The column holds the lower bearing of a wheel's upright steering shaft, and joins it to the suspension. Zero is the steering axis at axle height; y points outward.

- Shaft: flange top at 133 up, bearing 6205 (25 x 52 x 15) from 143 to 158, seal 30 x 52 x 7 below it.
- Gear case: sits on top at 226, with a 45.96 spigot 3 deep and M5 screws at 26 across, 24 along. It holds the upper bearing, centred at 234.
- Two suspension plates: inner faces 34 either side. M6 screws at (y, height) -22, 166; -22, 202; 22, 202. Dowels of 5 mm at -22, 146 and 10, 214.
- Steering stop: back face at y 33, M5 screws 20 either side, 168 up.
- Steering motor: 42 in diameter, hangs alongside, centred at y -54.

Worst loads are 1,000 N sideways at the axle and 1,200 N upward. Rain and grit. 300 a year.

The side load reaches the lower bearing as 1,000 x 234 / 83.5 = 2,800 N, so the bearing needs a stiff, closed seat. I mill the column from a block of 6061-T6, 68 x 65 mm and 92 high. That fills the width between the plates, and clears motor and shaft flange by 1 mm.

The seat is 51.98 mm, a light press for the bearing, and 24 deep, which takes bearing and seal. Above it the bore narrows to 46. The 3 mm step takes the upward load, and the same bore centres the gear case. Seat and bore are cut in one set-up, so both bearings line up.

About 6 mm of wall stays round the seat at its thinnest. The M6 threads are 12 deep and lie beside the bore, where the block is thickest. Dowel holes are 4.98, tight for the pins. The column is anodised, with its fits masked.

The model, in OpenSCAD:

```openscad
// Column. Origin in the underside, on the steering axis, 134 above the axle. Its seat takes a 6205 bearing and a 30 x 52 x 7 seal.
//
// COLUMN_Z, CASE_Z, STOP_BOLT_Z and the heights in CHEEK_BOLTS and CHEEK_DOWELS count from the floor, 100 below the axle.

$fn = 96;
eps = 0.01;

PIVOT_GRIP = 80;
CHEEK_T = 6;
N7 = 0.02;
LEAD = 0.5;
BEARING_6205 = [25, 52, 15];  // bore, outside, width
COLUMN_Z = 234;
CASE_Z = 326;
COLUMN_W = PIVOT_GRIP - 2 * CHEEK_T;
COLUMN_IN = -32;
COLUMN_OUT = 33;
COLUMN_R = 6;
COLUMN_BORE = 46;
COLUMN_H = CASE_Z - COLUMN_Z;
COLUMN_SEAT = 24;
CASE_BOLTS = [for (x = [-26, 26], y = [-24, 24]) [x, y]];
CHEEK_BOLTS = [[-22, 266], [-22, 302], [22, 302]];
CHEEK_DOWELS = [[-22, 246], [10, 314]];
DOWEL_D = 5;
DOWEL_FIT = 0.02;
DOWEL_DEPTH = 7;
STOP_BOLTS = [-20, 20];
STOP_BOLT_Z = 268;
PITCH = [[5, 0.8], [6, 1]];
// depths of thread
TAPPED_CHEEK = 12;
TAPPED_CASE = 14;
TAPPED_STOP = 10;
SIDES = [-1, 1];

seat = BEARING_6205[1] - N7;

// A hole from the origin down the z axis.
module drill(d, depth) {
    translate([0, 0, -depth]) cylinder(d = d, h = depth + eps);
}

// Blind tapped hole: the thread, and three pitches of core hole under it.
module tap(d, depth) {
    pitch = lookup(d, PITCH);
    drill(d, depth);
    drill(d - pitch, depth + 3 * pitch);
}

// Children at each [y, z] on both cheek faces, with their z axis pointing outwards.
module on_cheeks(points) {
    for (s = SIDES, p = points)
        translate([s * COLUMN_W / 2, p[0], p[1] - COLUMN_Z])
            rotate([0, s * 90, 0])
                children();
}

module column_outline() {
    hull() {
        translate([-COLUMN_W / 2, COLUMN_IN])
            square([COLUMN_W, COLUMN_OUT - COLUMN_IN - COLUMN_R]);
        for (s = SIDES)
            translate([s * (COLUMN_W / 2 - COLUMN_R), COLUMN_OUT - COLUMN_R])
                circle(COLUMN_R);
    }
}

module column_bore() {
    rotate_extrude()
        polygon([
            [0, -eps],
            [seat / 2 + LEAD + eps, -eps],
            [seat / 2, LEAD],
            [seat / 2, COLUMN_SEAT],
            [COLUMN_BORE / 2, COLUMN_SEAT],
            [COLUMN_BORE / 2, COLUMN_H - LEAD],
            [COLUMN_BORE / 2 + LEAD + eps, COLUMN_H + eps],
            [0, COLUMN_H + eps]
        ]);
}

difference() {
    linear_extrude(COLUMN_H) column_outline();
    column_bore();
    for (p = CASE_BOLTS)
        translate([p[0], p[1], COLUMN_H]) tap(5, TAPPED_CASE);
    on_cheeks(CHEEK_BOLTS) tap(6, TAPPED_CHEEK);
    on_cheeks(CHEEK_DOWELS) drill(DOWEL_D - DOWEL_FIT, DOWEL_DEPTH);
    for (x = STOP_BOLTS)
        translate([x, COLUMN_OUT, STOP_BOLT_Z - COLUMN_Z])
            rotate([-90, 0, 0])
                tap(5, TAPPED_STOP);
}
```
